A status light on the left of a patrol robot's chest needs a lens that glows evenly and closes its window against dust. The window goes through a 4 mm shell, cut straight from the front: a round-ended band 19.6 mm wide whose middle line, as distance from the body's centre and height above its lower end, runs through 80 and 0, 97 and 9, 138 and 69 mm. Between those ends the chest's surface falls back by about 34 mm. The light source is a self-adhesive LED strip, 50 × 10 × 3 mm and 0.5 W. The lens should stand slightly proud, so that a cloth wipes it clean, and a push from outside must not drive it out of place or into the body. One per robot makes 100 a year.

The outer face must continue a curved chest while the LED strip wants a flat seat. The lens is therefore a solid body: its front copies the chest 1.5 mm further out, and its back is one slanted plane that follows the chest's general lean.

It is printed in opal resin, which scatters light and shows no strand pattern. About 16 mm of it lies between strips and outer face near the middle, 12 mm at their lower end and 8 mm at their upper end. That spreads the separate LEDs if they sit about 8 mm apart, as on strips with 120 to the metre.

The part in the window is 19 mm wide, 0.3 mm clear on each side. Behind the shell it grows to 29 mm. This flange fits the shell's inside with 0.15 mm for glue, covers the gap against dust and keeps the lens from falling out forwards; against a push from outside the bond over the flange holds it. A channel of 101 × 10.4 mm, just over 3 mm deep, takes two strips end to end, flush with the back.

Seen from the front the lens is 111 mm long. One 50 mm strip would leave about 30 mm at each end with no LED behind it, too far for 16 mm of resin to spread the light. Two strips, 1 W together, leave about 6 mm at the upper end and at most 11 mm at the lower, where the window bends away from their line. Each is less than the depth of resin over that end of the strips. The designer of the robot's lights is asked for the second strip with its 0.5 W, and for 120 LEDs to the metre on both.

The part in CadQuery (millimetres):

```python
"""Left chest lens, where it sits in the robot: x from the body's centre to its left, y to the back, z up from the floor. The lower end of the window's middle line is at z = 1011."""

import math
import cadquery as cq

BODY_ROWS = [
    (140, 270, 236, 229, 4.5, 48, 38),
    (200, 265, 230, 223, 4.5, 46, 36),
    (270, 257, 220, 213, 4.3, 42, 33),
    (350, 242, 206, 199, 4.0, 37, 29),
    (440, 219, 189, 182, 3.6, 31, 25),
    (530, 195, 172, 164, 3.3, 25, 21),
    (600, 178, 158, 151, 3.0, 20, 18),
    (655, 165, 147, 140, 2.8, 15, 16),
    (710, 154, 137, 130, 2.7, 0, 16),
    (772, 141, 126, 119, 2.6, 0, 16),
    (835, 130, 118, 112, 2.5, 0, 16),
    (870, 135, 119, 113, 2.5, 0, 16),
    (905, 155, 125, 118, 2.5, 0, 16),
    (945, 177, 133, 125, 2.5, 0, 16),
    (990, 189, 139, 130, 2.5, 0, 16),
    (1035, 188, 140, 131, 2.5, 0, 16),
    (1080, 182, 134, 127, 2.5, 0, 16),
    (1120, 175, 122, 118, 2.5, 0, 16),
    (1152, 167, 109, 107, 2.5, 0, 16),
    (1174, 155, 97, 96, 2.4, 0, 16),
    (1191, 135, 85, 85, 2.3, 0, 16),
    (1202, 110, 74, 74, 2.2, 0, 16),
    (1206, 86, 66, 66, 2.1, 0, 16),
    (1209, 68, 60, 60, 2, 0, 16),
    (1214, 58, 56, 56, 2, 0, 16),
    (1224, 55, 55, 55, 2, 0, 16),
    (1238, 55, 55, 55, 2, 0, 16),
    (1256, 55, 55, 55, 2, 0, 16),
]
BEARINGS_ROUND = (0, 1.5, 3.5, 6, 9.5, 14, 20, 27, 35, 43, 51, 60, 70, 80, 90)  # degrees from the front, closest at the groove
FORM_DRAFT = 3.5
GROOVE_ROOT = 12
FORMED_WALL = 4
BOND = 0.15  # glue line behind the shells
CHEST_LIGHT, CHEST_LIGHT_W = [(138, 1080), (97, 1020), (80, 1011)], 19  # x, z
CHEST_LIGHT_BACK = cq.Plane((112.2, -99.6, 1045), (0.55, 0.35, 0.76), (-0.45, 0.89, -0.08))  # from the middle of the LED channel


def stroke(points, width):
    """A round-ended band along the points, run out to the front."""
    band = cq.Workplane("XZ")
    for a, b in zip(points, points[1:]):
        middle = ((a[0] + b[0]) / 2, (a[1] + b[1]) / 2)
        angle = math.degrees(math.atan2(b[1] - a[1], b[0] - a[0]))
        band = band.union(
            cq.Workplane("XZ").pushPoints([middle]).slot2D(math.dist(a, b) + width, width, angle).extrude(300)
        )
    return band


def blended(rows):
    """The rows with one more between each two, on curves that never overshoot them."""
    steps = [math.dist(a[:4], b[:4]) for a, b in zip(rows, rows[1:])]
    rates = [[(v - u) / h for u, v in zip(a, b)] for a, b, h in zip(rows, rows[1:], steps)]
    inner = [[2 * p * q / (p + q) if p * q > 0 else 0 for p, q in zip(a, b)] for a, b in zip(rates, rates[1:])]
    first, last = [[2 * p - q if abs(q) < 2 * abs(p) else 0 for p, q in zip(rates[k], inner[k])] for k in (0, -1)]
    slopes = [first, *inner, last]
    out = [rows[0]]
    for k, h in enumerate(steps):
        out += [[(a + b) / 2 + h * (p - q) / 8 for a, b, p, q in zip(rows[k], rows[k + 1], slopes[k], slopes[k + 1])], rows[k + 1]]
    return out


def squircle(degrees, fullness):
    """The point of a unit rounded square at that bearing: across, and ahead."""
    s, c = math.sin(math.radians(degrees)), math.cos(math.radians(degrees))
    r = (abs(s) ** fullness + abs(c) ** fullness) ** (-1 / fullness)
    return r * s, r * c


def groove(x, depth, width):
    return depth * math.exp((GROOVE_ROOT - math.hypot(x, GROOVE_ROOT)) / width)


def body_point(bearing, z, half, front, back, fullness, depth, width):
    """The point of the body's front at that bearing, on one row."""
    across, ahead = squircle(bearing, fullness)
    across = across if ahead > 0 else math.copysign(1, across)
    y = ahead * front
    x = across * (half - y * math.tan(math.radians(FORM_DRAFT)))
    return cq.Vector(x, groove(x, depth, width) * ahead - y, z)


def body_skin(wall=0):
    """Front of the body, running on past seam, hem and neck, where it is trimmed; with a wall, the room that lies so far inside it."""
    quarter = (*BEARINGS_ROUND, 101)
    bearings = [*(-b for b in quarter[:0:-1]), *quarter]
    rows, wires = blended(BODY_ROWS), []
    for k, row in enumerate(rows):
        before, after = rows[max(k - 1, 0)], rows[min(k + 1, len(rows) - 1)]
        end = (k == 0) - (k == len(rows) - 1)
        middle = (body_point(90, *row) + body_point(-90, *row)) * 0.5
        points = []
        for b in bearings:
            here = body_point(b, *row)
            rises = (body_point(b, *after) - here, here - body_point(b, *before))
            along = sum((v.normalized() for v in rises if v.Length), cq.Vector())
            inward = (body_point(b + 0.1, *row) - body_point(b - 0.1, *row)).cross(along).normalized()
            inward = inward * math.copysign(1, inward.dot(middle - here))
            if end:
                inward = cq.Vector(inward.x, inward.y, end)
            points.append(here + inward * wall)
        curve = cq.Edge.makeSpline(points, parameters=bearings)
        wires.append(cq.Wire.assembleEdges([curve, cq.Edge.makeLine(points[-1], points[0])]))
    return cq.Solid.makeLoft(wires)


def lining():
    """The room inside the front body shell, less the glue line."""
    return body_skin(FORMED_WALL + BOND)


def lens(points, width, proud, back, strip):
    """A light that stands through its window, with a flange inside the shell and a channel for the LED strips."""
    ahead = cq.Workplane(back).rect(400, 400).extrude(-300)
    flange = stroke(points, width + 10).intersect(ahead).intersect(cq.Workplane(obj=lining()))
    channel = cq.Workplane(back).rect(strip + 1, 10.4).extrude(-(3 + BOND))
    return (
        stroke(points, width)
        .intersect(ahead)
        .intersect(cq.Workplane(obj=body_skin().translate(cq.Vector(0, -proud, 0))))
        .union(flange)
        .cut(channel)
    )


result = lens(CHEST_LIGHT, CHEST_LIGHT_W, 1.5, CHEST_LIGHT_BACK, 2 * 50)  # two strips end to end
```
